Four screws hold a PVC plate on a chemical pump, in a place that acid fumes and rinse water reach. Each screw head lies in a counterbore, and this part closes the opening above it.

- Counterbore: 10.5 mm across; 4 mm remain between the screw head and the plate's face.
- Screw head: M5 socket head, 8.5 mm across.
- It must stay in by itself whichever way up the pump stands, seal against splashes and come out for service without damage to the plate.
- It may not stand proud of the plate.
- No load beyond its own grip; 0 to 40 °C.
- 2400 a year.

The plug has to grip a plain hole, seal it and come out again, which calls for rubber. FKM stands up to acid fumes, and at 2400 a year a small compression mould makes sense.

It is 11.2 mm across for a 10.5 mm hole, so it is squeezed by 0.7 mm and needs no thread or glue. A solid plug would resist that squeeze, so the inner side is hollowed, 7.5 mm across and 2 mm deep. The wall can then give inward, and 1.5 mm of roof remains.

The height is 3.5 mm, although there are 4 mm above the screw head, on which the open rim rests. Rubber keeps its volume: squeezed from 11.2 to 10.5 mm across, the 1.5 mm roof thickens by (11.2 / 10.5)² to 1.7 mm, so a plug 4 mm high would stand about 0.2 mm proud. Even if the wall lengthened in the same ratio, 3.5 mm would become 3.98 mm, which still ends below the plate's face. The visible edge is rounded by 0.5 mm. That leaves nothing to grip, and a blade at the edge would score the PVC. For service, push a hooked pick through the middle of the roof, pull the plug out and fit a new one.

The model, in build123d:

```python
"""Screw plug."""

from build123d import *

EDGE = 0.5
PLUG_D = 10.5
PLUG_H = 3.5  # of 4 mm of room: the squeezed rubber grows in height
PLUG_WALL = 1.5
PLUG_GRIP = 0.7
ON = (Align.CENTER, Align.CENTER, Align.MIN)


def section(*points):
    """Half section of a round piece, from (diameter, z) points."""
    with BuildSketch(Plane.XZ) as half:
        Polygon(*[(d / 2, z) for d, z in points], align=None)
    return half.sketch


def recess(inner, outer, z, height):
    """Cuts a ring or, with inner 0, a bore about the axis."""
    revolve(section((inner, z), (outer, z), (outer, z + height), (inner, z + height)), Axis.Z, mode=Mode.SUBTRACT)


with BuildPart() as p:
    Cylinder((PLUG_D + PLUG_GRIP) / 2, PLUG_H, align=ON)
    fillet(p.edges().sort_by(Axis.Z)[-1], EDGE)
    recess(0, PLUG_D - 2 * PLUG_WALL, 0, PLUG_H - PLUG_WALL)

result = p.part
```
